This is the fixed top of a removable drone camera. Origin: the pan axis, at the underside of the shoe that we slide into from the front. y runs aft, z up.

- Shoe: 43 wide, y -16 to 22, 8.5 high. Its dovetail groove is 28 wide at the mouth, 2.5 deep, with 60° sides. M2.5 thread in its front at x -8.7, z 5.
- Ceiling: z 11.5; we sway 1.5.
- Pan motor: 22 across, back face at z -4.5, three M2 threads on a 12 circle, 5 mm bore for leads.
- Turning disc: top at z -7.1, hollow out to radius 15.5 and down to z -12.5. Its stop tab, radii 12 to 16.8 and z -9.8 to -7.1, must be caught straight aft, 8° each side.
- Controller: 23 x 25 x 1.6, y -12 to 13. Its plug's middle is at z 0.65 and enters a socket at y 13.5, which is 16 wide and hangs down to z -2.
- Service cover: 13 across, 0.91 thick, in our front at x 7, z 2.7, on two M1.6 screws at x 4, z -0.6 and x 10, z 6. They go into heat-set inserts, 3 long, for 2.6 mm holes.

Load 20 N; 100 a year.

Motor seat, slide, stop and controller tray all meet within a few millimetres of height. Milling would need several set-ups, so I sinter the mount in PA12.

A tongue fits the groove with 0.25 mm of play. Its tip narrows by 3 mm a side over the last 4.5 mm, so it finds its way in blind. A front flange, 4 mm thick, stops against the shoe and takes the lock screw. It ends 1.5 mm under the ceiling.

The motor sits in a recess 22.5 mm across and 2 mm deep, under a 2 mm web with countersunk screws. The controller lies on that web in a fitted pocket, which puts its plug at the socket's height. The pocket turns the tongue into two rails about 2 mm thick, enough for 10 N each.

A dog at radii 12 to 15 hangs down 3.3 mm to catch the stop tab. A 3 mm hole behind the cover leads to the controller. It lies at x 8, which leaves 1.4 mm of PA12 beside the lower insert; at x 7, the cover's middle, only 0.5 mm would be left. Behind the flange it becomes a 3 mm slot open at the top, since a closed hole would leave a skin of 0.05 mm under the tongue's top. Both would be too thin to sinter soundly.

The part in build123d (millimetres):

```python
"""Gimbal mount. The brief's origin lies at x 0, y 30, z 98 here."""

import math
from build123d import *

BOND = 0.15  # glue line
NOSE_Z = 109.5
PAN_Y, HEAD_Z = 30, 49.5
SHOE_W = 43
SHOE_Y = (14, 52)
SHOE_Z = (98, 106.5)
DOVETAIL_W = 28
DOVETAIL_H = 2.5
DOVETAIL_ANGLE = 60
DOVETAIL_PLAY = 0.25
DOVETAIL_LEAD = 1.5
DOCK = (16, 6)
CONTROLLER_W = 23
CONTROLLER_Y = (18, 43)
SWAY = 1.5
MOUNT_W, MOUNT_Y, MOUNT_Z, LOCK_AT, PORT_AT, PORT_D, PORT_T = 39, (10, 51), 91.5, (-8.7, 103), (7, 100.7), 13, 0.91
PORT_SCREWS, SPARE_AT = [(3, 3.3), (-3, -3.3)], (16.5, 103)
GIMBAL_MOTOR, GIMBAL_PCD, GIMBAL_BORE, GIMBAL_WALL = (22, 8), 12, 5, 2
STATOR_SEAT = GIMBAL_MOTOR[0] + 0.5
PAN_Z = (83.5, 90.9)
PAN_DOG = (12, 15)
PAN_DOG_Z = 88.2
PAN_DOG_ANGLE = 8


def sin(angle):
    return math.sin(math.radians(angle))


def cos(angle):
    return math.cos(math.radians(angle))


def tan(angle):
    return math.tan(math.radians(angle))


def polar(pcd, angles):
    return [(pcd / 2 * cos(a), pcd / 2 * sin(a)) for a in angles]


GIMBAL_SCREWS = polar(GIMBAL_PCD, (30, 150, 270))
WAYS = {"x": Vector(1, 0, 0), "y": Vector(0, 1, 0), "z": Vector(0, 0, 1)}
CUT = Mode.SUBTRACT


def across(way, level):
    return {"x": Plane.YZ.offset(level), "y": Plane.XZ.offset(-level), "z": Plane.XY.offset(level)}[way]


def boss(d, start, end, at=((0, 0),), way="z", mode=Mode.ADD):
    with BuildSketch(across(way, start), mode=Mode.PRIVATE) as plan:
        with Locations(*at):
            Circle(d / 2)
    extrude(plan.sketch, end - start, dir=WAYS[way], mode=mode)


def bore(d, start, end, at=((0, 0),), way="z"):
    boss(d, start, end, at, way, CUT)


def pad(w, h, start, end, at=((0, 0),), way="z", r=0, mode=Mode.ADD):
    with BuildSketch(across(way, start), mode=Mode.PRIVATE) as plan:
        with Locations(*at):
            RectangleRounded(w, h, r) if r else Rectangle(w, h)
    extrude(plan.sketch, end - start, dir=WAYS[way], mode=mode)


def block(xs, ys, zs, r=0, mode=Mode.ADD):
    pad(abs(xs[1] - xs[0]), abs(ys[1] - ys[0]), *zs, [(sum(xs) / 2, sum(ys) / 2)], "z", r, mode)


def prism(corners, start, end, way="z", mode=Mode.ADD):
    with BuildSketch(across(way, start), mode=Mode.PRIVATE) as plan:
        Polygon(*corners, align=None)
    extrude(plan.sketch, end - start, dir=WAYS[way], mode=mode)


def sector(radii, middle, half, start, end, way="z", mode=Mode.ADD, at=(0, 0)):
    """A piece of a ring, which reaches half to each side of the angle middle."""
    with BuildSketch(across(way, start), mode=Mode.PRIVATE) as plan:
        with Locations(at):
            Polygon((0, 0), *polar(4 * radii[1], [middle + half * k / 2 for k in range(-2, 3)]), align=None)
            Circle(radii[1], mode=Mode.INTERSECT)
            Circle(radii[0], mode=CUT)
    extrude(plan.sketch, end - start, dir=WAYS[way], mode=mode)


def turned(profile, place=Location(), mode=Mode.ADD):
    """Revolves corners (radius, height) about the z axis of a place."""
    at = Plane(place)
    with BuildSketch(Plane(at.origin, at.x_dir, -at.y_dir), mode=Mode.PRIVATE) as half:
        Polygon(*profile, align=None)
    revolve(half.sketch, Axis(at.origin, at.z_dir), mode=mode)


def facing(point, way):
    """A place whose z axis points that way."""
    return Location(Plane(tuple(point), z_dir=tuple(way)))


def countersink(place, above):
    """For an ISO 10642 M2 screw whose head lies at the place."""
    turned([(0, above), (2.24, above), (2.24, 0), (1.1, -1.14), (1.1, -GIMBAL_WALL - 0.1), (0, -GIMBAL_WALL - 0.1)], place, CUT)


def lead_in(d, mouth, way):
    """Chamfers the mouth of a seat that opens that way."""
    turned([(0, 0), (d / 2 + 0.4, 0), (d / 2 - 0.2, -0.6), (0, -0.6)], facing(mouth, way), CUT)


def dovetail(play):
    """Its section, as (x, z)."""
    neck, high = DOVETAIL_W / 2 - play, DOVETAIL_H - play
    return [(-neck, SHOE_Z[0]), (neck, SHOE_Z[0]), (neck + high / tan(DOVETAIL_ANGLE), SHOE_Z[0] + high), (-neck - high / tan(DOVETAIL_ANGLE), SHOE_Z[0] + high)]


PAN_MOTOR = Pos(0, 0, PAN_Z[0] - HEAD_Z + GIMBAL_WALL + GIMBAL_MOTOR[1]) * Rot(0, 180, 0)  # the motor's back, measured from GIMBAL, a point on the pan axis
GIMBAL = Pos(0, PAN_Y, HEAD_Z)
MOUNT_FLOOR = PAN_Z[0] + 2 * GIMBAL_WALL + GIMBAL_MOTOR[1]


def stator_screws(motor):
    return [motor * Pos(x, y, -GIMBAL_WALL) * Rot(180, 0, 0) for x, y in GIMBAL_SCREWS]


with BuildPart() as part:
    block((-MOUNT_W / 2, MOUNT_W / 2), MOUNT_Y, (MOUNT_Z, SHOE_Z[0] - 0.1), r=2)
    block((-SHOE_W / 2, SHOE_W / 2), (MOUNT_Y[0], SHOE_Y[0]), (SHOE_Z[0], NOSE_Z - SWAY), r=1)
    block((-MOUNT_W / 2 + 1, MOUNT_W / 2 - 1), (MOUNT_Y[0], SHOE_Y[0]), (MOUNT_Z, SHOE_Z[0]))
    block((DOVETAIL_PLAY - DOVETAIL_W / 2, DOVETAIL_W / 2 - DOVETAIL_PLAY), (MOUNT_Y[0], MOUNT_Y[1]), (MOUNT_Z, SHOE_Z[0]))
    prism(dovetail(DOVETAIL_PLAY), SHOE_Y[0], MOUNT_Y[1], "y")
    tip, taper, wide, top = MOUNT_Y[1], MOUNT_Y[1] - 3 * DOVETAIL_LEAD, *dovetail(DOVETAIL_PLAY)[2]
    for side in (-1, 1):  # the tongue's nose
        prism([(side * wide, taper), (side * (wide + 1), taper), (side * (wide + 1), tip), (side * (wide - 2 * DOVETAIL_LEAD), tip)][::side], SHOE_Z[0] - 0.1, NOSE_Z, mode=CUT)
    prism([(taper, top), (tip, top - DOVETAIL_LEAD), (tip, top)], -wide, wide, "x", CUT)
    block((-CONTROLLER_W / 2 - BOND, CONTROLLER_W / 2 + BOND), (CONTROLLER_Y[0] - BOND, CONTROLLER_Y[1] + BOND), (MOUNT_FLOOR, NOSE_Z), mode=CUT)  # locates the controller
    block((-DOCK[0] / 2 - 1, DOCK[0] / 2 + 1), (CONTROLLER_Y[1], tip), (MOUNT_FLOOR, NOSE_Z), mode=CUT)
    sector(PAN_DOG, 90, PAN_DOG_ANGLE, PAN_DOG_Z, MOUNT_Z, at=(0, PAN_Y))  # meets the pan stop
    bore(STATOR_SEAT, MOUNT_Z, MOUNT_FLOOR - GIMBAL_WALL, [(0, PAN_Y)])
    lead_in(STATOR_SEAT, (0, PAN_Y, MOUNT_Z), -WAYS["z"])
    bore(GIMBAL_BORE, MOUNT_Z, MOUNT_FLOOR, [(0, PAN_Y)])
    for place in stator_screws(GIMBAL * PAN_MOTOR):
        countersink(place, 1)
    bore(2.9, MOUNT_Y[0], SHOE_Y[0], [LOCK_AT], "y")
    bore(8, MOUNT_Y[0], MOUNT_Y[0] + 2.5, [LOCK_AT], "y")
    bore(4, MOUNT_Y[0], MOUNT_Y[0] + 2, [SPARE_AT], "y")
    bore(PORT_D + 0.3, MOUNT_Y[0], MOUNT_Y[0] + PORT_T, [PORT_AT], "y")
    hole_x, hole_z = PORT_AT[0] + 1, PORT_AT[1] - 2  # clear of the lower insert
    bore(3, MOUNT_Y[0], SHOE_Y[0] + 4, [(hole_x, hole_z)], "y")
    block((hole_x - 1.5, hole_x + 1.5), (SHOE_Y[0], SHOE_Y[0] + 4), (hole_z, NOSE_Z), mode=CUT)  # behind the flange it is open at the top
    bore(2.6, MOUNT_Y[0], SHOE_Y[0], [(PORT_AT[0] + x, PORT_AT[1] + z) for x, z in PORT_SCREWS], "y")

result = part.part
```
